This arm carries a tilting probe mount ahead of a vertical carriage. Datum: middle of the carriage's face, at the arm's underside; x forward, y left, z up.

- Carriage: M4 threads at y = −25.6 and 10, z = 23 and 39; 3 mm dowels standing 4 mm out at y = ±25.6, z = 31.
- Mount: turns on a 5 mm pin along x, at y = 39.9, z = 6, from an end face at x = 97.3. Its tongue, 10.6 x 3.5 mm, reaches 10.8 mm back under the arm at y = 50.6, pushed down by an 8.6 mm wide, 63 N spring whose top is at x = 91.8, z = 11.5.
- Lever: on the left, turning on a 5 mm pin at x = 78.1, y = 59.5, z = 6.35, square to a line swept 22° left. Past the arm's end it has a nose pin, 5 mm thick and parallel to the first, on which the mount rests at x = 101.6, y = 56.4, z = 7.2.
- Micrometer: upright, M6 x 0.5, at x = 22.2, y = 24.4, seat at z = 31.5; the lever's 8 x 8 mm end reaches in below it.

Loads: a 1.5 N probe, and 15 N sideways from its cable at x = 109, z = 33. 300 a year.

Stiffness decides this part, and every interface has to hold its place, so I mill it from one piece of 6061-T6 and black anodise it.

A flange 63.5 x 44 x 9.5 mm covers screws and dowels. From it a 12.7 mm web sweeps left, 22° on the lever's side and 29° on the other. With 45 mm of width over 110 mm, the probe's 1.5 N bends it about 1.3 µm. An 8 mm web would bend four times as much.

The micrometer's seat is well above the web, so a rib 9.5 mm wide rises there and slopes down to the web further out. It also stiffens the root. Ball-milled fillets of 6.35 mm join rib, web and flange.

Both pivot pins are pressed 8.5 mm deep into reamed holes. From below, one slot gives the tongue 0.8 mm on each side and 1.6 mm above, with a 9 mm spring pocket over it. Another slot under the micrometer makes room for the lever's end.

The model, in OpenSCAD:

```openscad
// Arm.

$fn = 96;
eps = 0.01;

FLANGE_T = 9.5;
FLANGE_W = 63.5;
FLANGE_H = 44;
FLANGE_SCREWS = [for (y = [-25.6, 10], z = [23, 39]) [y, z]];  // the swept rib covers the lever's side of the flange, so that pair stands at its root
FLANGE_GRIP = 4;
ARM_PIN_PITCH = 51.2;
ARM_PIN_Z = 31;
ARM_PIN_PROUD = 4;
ARM_PIN_HOLE = 3.03;
ARM_L = 97.3;
WEB_T = 12.7;
RIGHT_SWEEP = 29;
LEFT_SWEEP = 22;
SWEEP_BLEND = 8;  // where the left edge leaves the flange
RIB_W = 9.5;
RIB_INSET = 11.6;
RIB_FILLET = 6.35;
RIB_SLOPE = [2, 71];  // the slope's ends, along the left edge
MICROMETER_AT = 9;
MICROMETER_SEAT = 31.5;
SPOT_FACE_D = 12.7;
STEM_D = 6;
STEM_L = 6;
STEM_PITCH = 0.5;
LEVER_PIVOT = 74;  // arms of 3.15 to 1: the micrometer pushes with 16 N, and 27 N against the cable at the range's end
PIVOT_LOCK_AT = 4.5;  // a set screw in the arm's top bears on the lever's pin, this far in from the edge
PIVOT_LOCK_D = 3;
FOOT_ROOM = [10, 12];
PIN_ROOM = 1;
NOSE_PIN_CLEAR = 0.75;
PIVOT_D = 5;  // hardened dowels in reamed holes: both pivot pins in the arm, and the nose pin in the lever
PIVOT_HOLE = 4.98;
PIVOT_DEPTH = 8.5;
ROLL_AXIS = [39.9, 6];  // on the arm's end face
CONTACT_AT = [4.3, 16.5];
TONGUE_L = 10.8;
TONGUE_W = 10.6;
TONGUE_T = 3.5;
TONGUE_CLEAR = 1.6;
MOUNT_SPRING_FITTED = 10.3;  // returns the mount against the cable and the friction of both pivots
TONGUE_Y = 10.7;
SPRING_AT = -5.5;
SPRING_POCKET_D = 9;
SPRING_SEAT = 2.3;
SCREW_CLEAR_D = 4.5;  // M4
SCREW_HEAD_D = 7.5;

half = FLANGE_W / 2;
far = 1.5 * ARM_L;
RIB_RIGHT = -RIB_INSET - RIB_W / 2;
RIB_LEFT = -RIB_INSET + RIB_W / 2;

// A point in the arm's plan, measured along its left edge and out from it.
function along_edge(along, out) =
    [FLANGE_T + along * cos(LEFT_SWEEP) - out * sin(LEFT_SWEEP),
     half + along * sin(LEFT_SWEEP) + out * cos(LEFT_SWEEP)];

RIB_ROOT = along_edge(RIB_RIGHT * tan(LEFT_SWEEP), RIB_RIGHT);

// how far along the left edge the mount rests on the lever's nose pin
CONTACT_ALONG = [ARM_L + CONTACT_AT[0] - FLANGE_T, ROLL_AXIS[0] + CONTACT_AT[1] - half]
    * [cos(LEFT_SWEEP), sin(LEFT_SWEEP)];

// The far left corner is cut square to the edge, to make way for the lever's nose pin.
function arm_outline() =
    let (reach = ARM_L - FLANGE_T,
         edge = CONTACT_ALONG - PIVOT_D / 2 - NOSE_PIN_CLEAR)
    [[0, -half], [FLANGE_T, -half], [ARM_L, reach * tan(RIGHT_SWEEP) - half],
     along_edge(edge, (edge * cos(LEFT_SWEEP) - reach) / sin(LEFT_SWEEP)),
     along_edge(edge, 0), [FLANGE_T, half], [0, half]];

function heading(angle) = [cos(angle), sin(angle)];

module left_edge() {
    translate([FLANGE_T, half, 0]) rotate(LEFT_SWEEP) children();
}

module mount_seat() {
    translate([ARM_L, ROLL_AXIS[0], ROLL_AXIS[1]]) children();
}

// Bores and drills go down from the origin.
module bore(d, depth) {
    translate([0, 0, -depth]) cylinder(d = d, h = depth + eps);
}

module drill(d, depth) {
    rotate_extrude()
        polygon([[0, -depth - 0.3 * d], [d / 2, -depth], [d / 2, eps], [0, eps]]);
}

// Room for a cap screw whose head bears at the origin.
module counterbore(above, below) {
    translate([0, 0, above]) bore(SCREW_HEAD_D, above);
    bore(SCREW_CLEAR_D, below + eps);
}

// A slot milled into the underside.
module slot(length, width, depth) {
    translate([0, 0, -eps])
        linear_extrude(depth + eps)
            hull()
                for (side = [-1, 1])
                    translate([side * (length - width) / 2, 0]) circle(d = width);
}

// Half the outline of a ball mill that stands on the origin.
module mill_profile() {
    polygon(concat(
        [for (a = [-90 : 5 : 0]) RIB_FILLET * [cos(a), 1 + sin(a)]],
        [[RIB_FILLET, FLANGE_H], [0, FLANGE_H]]));
}

// The room that a ball mill clears above the arm's web, from a corner
// along the two walls that lie at the angles first and last from the mill.
module ball_milled(corner, first, last) {
    u = heading(first - 90);
    v = heading(last + 90);
    centre = corner + RIB_FILLET * (u + v) / abs(cross(u, v));
    translate([centre[0], centre[1], WEB_T])
        hull() {
            rotate(first) rotate_extrude(angle = last - first, $fn = 72) mill_profile();
            translate(far * u) rotate([90, 0, first]) linear_extrude(eps) mill_profile();
            translate(far * v) rotate([90, 0, last]) linear_extrude(eps) mill_profile();
        }
}

difference() {
    linear_extrude(FLANGE_H)
        offset(r = -SWEEP_BLEND) offset(delta = SWEEP_BLEND)
            polygon(arm_outline());

    // the rib stands between two ball-milled rooms, and slopes down to the web
    ball_milled(RIB_ROOT, 90 + LEFT_SWEEP, 180);
    left_edge() ball_milled([0, RIB_LEFT], 180, 270);
    left_edge() translate([0, -RIB_INSET, 0]) rotate([90, 0, 0])
        linear_extrude(2 * (RIB_INSET + 1), center = true)
            polygon([[RIB_SLOPE[0], FLANGE_H], [RIB_SLOPE[1], WEB_T], [far, WEB_T],
                     [far, FLANGE_H + eps], [RIB_SLOPE[0], FLANGE_H + eps]]);

    for (screw = FLANGE_SCREWS)
        translate([FLANGE_GRIP, screw[0], screw[1]]) rotate([0, 90, 0])
            counterbore(FLANGE_T, FLANGE_GRIP);
    for (side = [-1, 1])
        translate([0, side * ARM_PIN_PITCH / 2, ARM_PIN_Z]) rotate([0, -90, 0])
            drill(ARM_PIN_HOLE, ARM_PIN_PROUD + PIN_ROOM);

    // micrometer seat, and room for the lever's foot under it
    left_edge() translate([MICROMETER_AT, -RIB_INSET, MICROMETER_SEAT]) {
        translate([0, 0, FLANGE_H]) bore(SPOT_FACE_D, FLANGE_H);
        bore(STEM_D, STEM_L + 1);
        bore(STEM_D - STEM_PITCH, MICROMETER_SEAT);
    }
    left_edge() translate([MICROMETER_AT, 0, 0]) rotate(90)
        slot(2 * RIB_INSET + FOOT_ROOM[0], FOOT_ROOM[0], FOOT_ROOM[1]);

    // seats of the pivot pins, and room for the mount's tongue and spring
    left_edge() translate([LEVER_PIVOT, 0, WEB_T / 2]) rotate([-90, 0, 0])
        drill(PIVOT_HOLE, PIVOT_DEPTH + PIN_ROOM);
    mount_seat() rotate([0, 90, 0])
        drill(PIVOT_HOLE, PIVOT_DEPTH + PIN_ROOM);
    left_edge() translate([LEVER_PIVOT, -PIVOT_LOCK_AT, WEB_T])
        bore(PIVOT_LOCK_D, WEB_T / 2);
    translate([ARM_L, ROLL_AXIS[0] + TONGUE_Y, 0])
        slot(2 * TONGUE_L + TONGUE_CLEAR, TONGUE_W + TONGUE_CLEAR, TONGUE_T + TONGUE_CLEAR);
    mount_seat() translate([SPRING_AT, TONGUE_Y, TONGUE_T - SPRING_SEAT - ROLL_AXIS[1]])
        cylinder(d = SPRING_POCKET_D, h = MOUNT_SPRING_FITTED);
}
```
